- The only bearing of a gearmotor's output shaft.
- Datum: the front plate's outer face. The plate is zinc, 4.5 mm thick, with a 6.00 mm bore that opens to 6.3 mm at this face.
- The shaft is 3.97 mm across and needs about 0.03 mm of play.
- Outside, brackets clear a boss 7 mm across and 2.5 mm high. A retaining ring on the shaft, 5 mm across and 0.4 mm thick, must stay inside that height and push on this part.
- Inside, the gear's face is 4.9 mm from the datum, with a hollow 6.3 mm across and 0.8 mm deep. Between plate and gear, a loose thrust washer runs round this part and takes any pull on the shaft: 7.6 mm across, 0.2 mm thick, with a 6.2 mm bore.
- The gear pushes sideways with 283 N in a stall, 6.75 mm behind the datum. The wheel adds 10 N. Hands push inward with 100 N.
- 350 rpm for the product's life, with no oiling.

No one will oil it, so it is sintered bronze that holds its own oil, pressed as a sleeve and then turned.

The side load sits behind the plate, so I want bore length on that side. The tail runs 5.4 mm inward, 0.5 mm into the gear's hollow, and still clears its floor by 0.3 mm. With the head there is 7.2 mm of bore, and a stall gives 283 / (4 × 7.2) = 10 MPa on average, about 50 at its inner end.

The head fills the allowed boss, 7 mm by 2.5 mm. Its shoulder rests on the plate, so an inward push cannot drive the bushing through: 100 N on about 7 mm² is 14 MPa. A mouth 5.2 mm across and 0.7 mm deep sinks the retaining ring.

The body is 6.03 mm for a 0.03 mm press. Pressing closes the bore by about 0.02 mm, so it is made 4.02 mm and ends at 4.00 mm.

The part in build123d (millimetres):

```python
"""Output bushing. Oiled sintered bronze; z = 0 is the shoulder of its head, and its tail points to +z."""

from build123d import *

PRESS = 0.03
END_PLAY = 0.1  # on each side of a thrust washer
OUTPUT_CLOSE_IN = 0.02
LEAD_IN = 0.2
PLATE_T = 4.5
SLEEVE_L = 12
BOX_L = 2 * PLATE_T + SLEEVE_L
REAR_FLOOR = 3.7  # the floor behind the gears, from the gearbox's rear face
FACES = (1, 1, 1.6, 2.4, 3.7)  # widths of the gear wheels, from the rear; the last is the output gear
WHEEL_GAPS = (0.6, 0.7, 0.6, 0.5)  # along the axis, from each gear wheel to the next
GEAR_FLOAT = 0.1  # room behind the first gear wheel
PAD_H = 0.2
WHEEL_Z = [REAR_FLOOR + PAD_H + GEAR_FLOAT + sum(FACES[:k]) + sum(WHEEL_GAPS[:k]) for k in range(len(FACES))]
SHAFT_D = 4
GEAR_RECESS_DEPTH = 0.8
GEAR_SEAT_L = FACES[4] - GEAR_RECESS_DEPTH
BUSHING_D, BUSHING_OUT, BUSHING_ROUND = 7, 2.5, 0.4  # its head, which bears on the face when a wheel is pushed on
BUSHING_SEAT_D, BUSHING_BORE = 6, SHAFT_D + OUTPUT_CLOSE_IN
MOUTH_D, MOUTH_DEPTH = 5.2, 0.7  # sinks the retaining ring
SHAFT_Z = WHEEL_Z[4]
BUSHING_IN = BOX_L - (SHAFT_Z + GEAR_SEAT_L + 3 * END_PLAY)  # from its head to its tail
UP = (Align.CENTER, Align.CENTER, Align.MIN)


def half_section(*corners):
    """The sketch of a round piece, from corners (radius, z) or (radius, z, fillet)."""
    with BuildSketch() as outline:
        Polygon(*[c[:2] for c in corners], align=None)
        for r, z, size in (c for c in corners if len(c) == 3):
            fillet(outline.vertices().sort_by_distance((r, z, 0))[0], size)
    return Plane.XZ * outline.sketch


bore, r, head = BUSHING_BORE / 2, (BUSHING_SEAT_D + PRESS) / 2, BUSHING_D / 2
with BuildPart() as bushing:
    revolve(half_section((bore, -BUSHING_OUT), (head, -BUSHING_OUT, BUSHING_ROUND), (head, 0), (r, 0),
                         (r, BUSHING_IN - LEAD_IN), (r - LEAD_IN, BUSHING_IN), (bore, BUSHING_IN)), Axis.Z)
    with Locations((0, 0, -BUSHING_OUT)):
        Cylinder(MOUTH_D / 2, MOUTH_DEPTH, align=UP, mode=Mode.SUBTRACT)
        Cone(MOUTH_D / 2 + LEAD_IN, MOUTH_D / 2, LEAD_IN, align=UP, mode=Mode.SUBTRACT)

result = bushing.part
```
